- One of four legs on which a spraying drone lands, sometimes with a full tank on sloping ground.
- Datum: the centre of the bracket's underside, with x outward and z up.
- Bracket: a fork with an 8.1 mm slot along x, from x = -14 to 24, and cheeks reaching down to z = -16. Two M5 bolts cross it at x = -8 and x = 18, both at z = -9.
- Rubber foot: it grips a blade end 16 mm wide and 8 mm thick, centred at x = 68, z = -294.
- Landing load at the foot: 245 N upward with 123 N sideways, from any side.
- Every gram counts against payload.
- Mud, spray and washing.
- 800 a year, replaceable with hand tools.

Slot and foot both want a flat blade 8 mm thick, so the leg is laser-cut from plate and only its two bolt holes are drilled. It splays 13 degrees and tapers from 30 to 16 mm as the bending falls towards the foot. The head's top edge is cut to lie flat against the bracket, so the landing load passes into it directly and not only through the bolts.

The worst load is sideways, across the thin direction. At the second lightening hole 13.7 mm of width is left: 123 N x 252 mm / 146 mm³ = 212 MPa. The upward load adds about 18 MPa. That suits 7075-T6, which yields near 500 MPa.

Eleven round holes, from 14 mm down to 6 mm with 5 mm between them, save 23 g a leg. They shrink with the taper. Anodising guards against spray.

The model, in CadQuery:

```python
"""Leg."""

import math
from itertools import accumulate
import cadquery as cq

ARM_Z = 325
PLATE_T, PLATE_GAP = 3, 40
FLOOR_Z = ARM_Z - PLATE_GAP / 2
BELLY_Z = FLOOR_Z - PLATE_T
SPLAY, LEG_T, LEG_TOP_W, LEG_FOOT_W, SOLE = 13, 8, 30, 16, 4
LEG_HEAD_X, LEG_HEAD_H, LEG_NECKS = (-14, 24), 16, (24, 40)  # the head that lies in the fork, and how far down it joins the inner and the outer edge
BRACKET_T = 4
LEG_BOLTS, LEG_BOLT_HOLE = [(-8, -13), (18, -13)], 5.1  # from the middle of the bracket's top
LEG_L = (BELLY_Z - BRACKET_T - SOLE) / math.cos(math.radians(SPLAY))
LEG_HOLES, LEG_HOLE_FIRST, LEG_WEB = [14, 14, 13, 13, 12, 11, 10, 9, 8, 7, 6], 24, 5
LEG_IN_BRACKET = cq.Location((0, 0, -BRACKET_T), (0, 1, 0), -SPLAY)


def in_leg(x, z):
    """A point of the bracket, in the leg's flat."""
    return (LEG_IN_BRACKET.inverse * cq.Location((x, 0, z))).toTuple()[0][::2]


LEG_PINS = [in_leg(*at) for at in LEG_BOLTS]


def leg_outline():
    """The leg in the flat, hanging from the origin; its head and its end lie level once it is splayed."""
    slope, (inner, outer) = math.tan(math.radians(SPLAY)), LEG_NECKS
    head = [in_leg(LEG_HEAD_X[end], -BRACKET_T - down) for end, down in ((1, LEG_HEAD_H), (1, 0), (0, 0), (0, LEG_HEAD_H - 3))]
    edges = [(side * (LEG_TOP_W + (LEG_FOOT_W - LEG_TOP_W) * down / LEG_L) / 2, -down) for side, down in ((-1, inner), (-1, LEG_L), (1, LEG_L), (1, outer))]
    return cq.Workplane("XY").polyline(head + [(x, y - x * slope) for x, y in edges]).close()


def leg_windows():
    windows = cq.Workplane("XY")
    for d, before in zip(LEG_HOLES, accumulate((d + LEG_WEB for d in LEG_HOLES), initial=LEG_HOLE_FIRST)):
        windows = windows.moveTo(0, -before - d / 2).circle(d / 2)
    return windows


pin_holes = cq.Workplane("XY").pushPoints(LEG_PINS).circle(LEG_BOLT_HOLE / 2).extrude(LEG_T, both=True)

result = (
    leg_outline()
    .extrude(LEG_T / 2, both=True)
    .edges("|Z")
    .fillet(2)
    .cut(leg_windows().extrude(LEG_T, both=True))
    .cut(pin_holes)
)
```
